- Lifts one corner of an 18 g quadcopter: about 5 g of thrust in a hover, 7.8 g at full throttle on a full cell.
- Turns anticlockwise seen from above, at 29,500 rpm in a hover and about 37,000 at most. Stall torque 1.1 mN m.
- Datum: top face of the motor can, on the shaft's axis, z up; mm.
- Shaft: plain, 0.8 diameter, tip at z 5.5. The propeller is held by this shaft alone and must come off for replacement.
- The shaft passes a fixed collar with a 4.7 hole, from z 0.2 to 1.15. 
- The body below the disc reaches z 2.8. The next rotors' axes are 37 away, with equal discs.
- Nothing above z 7.8.
- It hits walls and furniture indoors.
- Two per aircraft, so 400,000 a year.

With axes 37 mm apart, a 35 mm disc leaves 2 mm between neighbours. The propeller is one PP injection moulding, because PP blades bend on a hit where a brittle plastic would snap.

The hub grips only the shaft's last 2 mm, with a 0.75 mm bore on the 0.8 mm shaft. Below that a 0.85 mm bore guides it on straight without adding to the push. I estimate 34 N to move it, which at 0.4 mm radius holds 13.6 mN m against 1.1 at stall. The hub's foot sits 0.6 mm above the can, so it turns without rubbing.

The two blades twist from about 27° at the hub to 13° near the tip, since the tip moves faster. They are 5.4 mm wide at most, with a cambered section 0.75 mm thick that thins toward the trailing edge. A 0.1 mm dimple on the cap keeps the gate's mark below the surface.

The part in build123d (millimetres):

```python
"""Orange propeller."""

import functools
import math
from build123d import *

HEIGHT = 24
DRAFT = 1
LEAD_IN = 0.3
MOTOR_L = 12
SHAFT_OUT = 5.5
MOTOR_SEAT, MOTOR_PLAY = 4.2, 0.2  # the can's foot above the ground the aircraft stands on; the gap between can and collar
MOTOR_TOP = MOTOR_SEAT + MOTOR_L
LIP = MOTOR_TOP + MOTOR_PLAY
PROP_D = 35
HUB_Z, BLADE_Z = LIP + 0.4, 21.5
HUB_D, CAP_D, CAP_H, CAP_EDGE = 3.1, 3.6, 3.7, 1.2
HUB_BORE, HUB_GRIP, HUB_GUIDE = 0.75, 2, 0.85  # the bore grips the shaft's last 2 mm and only guides the rest
DIMPLE_D = 0.9
DIMPLE_DEPTH = 0.1
PLANFORM = [(1, 1.15), (4, 1.9), (7.5, 2.55), (11, 2.7), (14.5, 2.3), (16.6, 1.35)]  # radius, half chord
BLADE = [(0.8, 1.2, 28, 0.75), (4, 2, 25.5, 0.75), (7.5, 2.65, 22.5, 0.75), (11, 2.8, 19, 0.75), (14.5, 2.45, 16, 0.75), (17.7, 1.25, 13, 0.7)]
AEROFOIL = [(-1, 0.3), (-0.7, 0.8), (-0.3, 1), (0.4, 1), (0.8, 0.95), (1, 0.6)]  # place on the chord from the trailing edge, share of the thickness
SHEET_HALF, CAMBER = 3.2, 0.3
DOWN = (Align.CENTER, Align.CENTER, Align.MAX)


def lean(height, angle=DRAFT):
    return height * math.tan(math.radians(angle))


def turned(outline, rounds=(), angle=360):
    """A solid of revolution about z from (radius, height) corners, centred on +x if it is a sector; rounds lists (corner's index, radius)."""
    with BuildPart() as body:
        with BuildSketch(Plane.XZ.rotated((0, 0, -angle / 2))) as section:
            Polygon(*outline, align=None)
            for index, radius in rounds:
                fillet(section.vertices().sort_by_distance((*outline[index], 0))[0], radius)
        revolve(axis=Axis.Z, revolution_arc=angle)
    return body.part


def blade_line(half_chord, angle, thickness=0):
    """A blade's section from trailing to leading edge: its top, or its underside if thickness is negative, or its middle."""
    rise = thickness / 2 / math.cos(math.radians(angle))
    points = [(place * half_chord, share * rise) for place, share in AEROFOIL]
    return [(y, BLADE_Z - HUB_Z + lean(y, angle) + CAMBER * (0.5 - (y / SHEET_HALF) ** 2) + z) for y, z in points]


def blade():
    """One blade along +x that leads toward +y: twisted, cambered aerofoil sections, lofted and trimmed to the planform."""
    with BuildPart() as body:
        for radius, half_chord, angle, thickness in BLADE:
            top, under = blade_line(half_chord, angle, thickness), blade_line(half_chord, angle, -thickness)
            with BuildSketch(Plane.YZ.offset(radius)):
                with BuildLine():
                    Spline(top)
                    Line(top[-1], under[-1])
                    Spline(under[::-1])
                    Line(under[0], top[0])
                make_face()
        loft()
        with BuildSketch():
            with BuildLine():
                edge = Spline(*PLANFORM, (PROP_D / 2, 0), *[(x, -y) for x, y in PLANFORM[::-1]])
                Line(edge @ 1, edge @ 0)
            make_face()
        extrude(amount=HEIGHT - HUB_Z, mode=Mode.INTERSECT)
    return body.part


@functools.cache
def make_orange_propeller():
    """Turns anticlockwise, seen from above. The bore is a press fit on the standard 0.8 motor shaft.
    z = 0 is the underside of the hub, 0.6 above the top face of the motor can."""
    top, bore_top, wing = HEIGHT - HUB_Z, MOTOR_TOP + SHAFT_OUT - HUB_Z, blade()
    with BuildPart() as propeller:
        add(turned([(HUB_GUIDE / 2 + LEAD_IN, 0), (HUB_D / 2 - lean(top - CAP_H), 0), (HUB_D / 2, top - CAP_H - 0.2), (CAP_D / 2, top - CAP_H), (CAP_D / 2, top), (0, top),
                    (0, bore_top), (HUB_BORE / 2, bore_top), (HUB_BORE / 2, bore_top - HUB_GRIP), (HUB_GUIDE / 2, bore_top - HUB_GRIP - 0.2), (HUB_GUIDE / 2, LEAD_IN)], [(4, CAP_EDGE)]))
        with PolarLocations(0, 2):
            add(wing)
        with Locations((0, 0, top)):
            Cylinder(DIMPLE_D / 2, DIMPLE_DEPTH, align=DOWN, mode=Mode.SUBTRACT)
    return propeller.part


result = make_orange_propeller()
```
